This piece locates a battery on the flat steel base of a service robot. The pack weighs 3.2 kg and measures 181 mm across the robot, 76 mm fore and aft, and 167 mm high.

From the middle of the pack's footprint: a steel strap, 30 mm wide, runs over the pack from side to side. It holds the pack down and sideways, and its feet are screwed to the base by one M5 at 107 mm on each side. These are the only threads available, and the strap and your piece share them. Two frame posts stand ahead, their faces 43 mm from the middle.

Your piece must keep the pack from sliding fore and aft when the robot brakes, climbs a ramp or is laid on its back in a van, which puts up to 31 N on one side. The pack must lift straight out. 100 a year.

The strap already holds the pack down and sideways, so the tray only needs walls in front and behind. That makes it a shallow channel: 1.5 mm DC01, laser cut, bent twice and powder coated.

The walls stand 77.2 mm apart inside, which gives the pack 0.6 mm on each side. They rise 20.5 mm above the floor, enough to locate it while it still lifts out. With 31 N at the top of one wall, the 171 mm long bend sees about 10 MPa. The front wall's outside is 40.1 mm from the middle, nearly 3 mm clear of the posts.

The channel is 10 mm shorter than the pack, so its ends leave room for the strap's legs. A tongue 30 mm wide runs out from the floor at each end, under the strap's foot, with a 5.5 mm hole at 107 mm. One screw on each side then clamps both pieces.

CAD program (build123d, mm):

```python
"""Battery tray."""

from build123d import *

BATTERY = (181, 76, 167)
TRAY_T = 1.5
STRAP_W = 30
STRAP_X = 107
BATTERY_PLAY = 0.6
PAD_FIT = 4
STRAP = (BATTERY[0] + 2 * BATTERY_PLAY, STRAP_X + 11, 0, BATTERY[2] + PAD_FIT)  # inside, foot, low, high
CLEAR = {2.5: 2.7, 3: 3.4, 4: 4.5, 5: 5.5, 6: 6.6}


def folded(middle, t):
    """The section of a sheet t thick whose middle runs through the points; every bend has an inside radius of t."""
    points, sides = [Vector(p) for p in middle], []
    ways = [(b - a).normalized() for a, b in zip(points, points[1:])]
    for side in (t / 2, -t / 2):
        aside = [Vector(-w.Y, w.X) * side for w in ways]
        edges, start = [], points[0] + aside[0]
        for k, corner in enumerate(points[1:-1]):
            before, after = corner - ways[k] * 1.5 * t + aside[k], corner + ways[k + 1] * 1.5 * t + aside[k + 1]
            edges += [Edge.make_line(start, before), Edge.make_tangent_arc(before, ways[k], after)]
            start = after
        sides.append((edges + [Edge.make_line(start, points[-1] + aside[-1])], points[0] + aside[0], points[-1] + aside[-1]))
    return Face(Wire(sides[0][0] + sides[1][0] + [Edge.make_line(sides[0][k], sides[1][k]) for k in (1, 2)]))


def discs(points, d, mode=Mode.SUBTRACT):
    """Round holes d at the points, for the sketch in hand."""
    add([Face(Wire.make_circle(d / 2, Plane((x, y, 0)))) for x, y in points], mode=mode)


def both(points):
    """The points and their mirror images in x."""
    return [(s * x, y) for s in (1, -1) for x, y in points]


y = BATTERY[1] / 2 + BATTERY_PLAY + TRAY_T / 2
with BuildPart() as tray:
    with BuildSketch(Plane.YZ):
        add(folded([(-y, 22), (-y, TRAY_T / 2), (y, TRAY_T / 2), (y, 22)], TRAY_T))
    extrude(amount=BATTERY[0] / 2 - 5, both=True)
    with BuildSketch():
        RectangleRounded(2 * STRAP[1], STRAP_W, 4)
        discs(both([(STRAP_X, 0)]), CLEAR[5])
    extrude(amount=TRAY_T)

result = tray.part
```
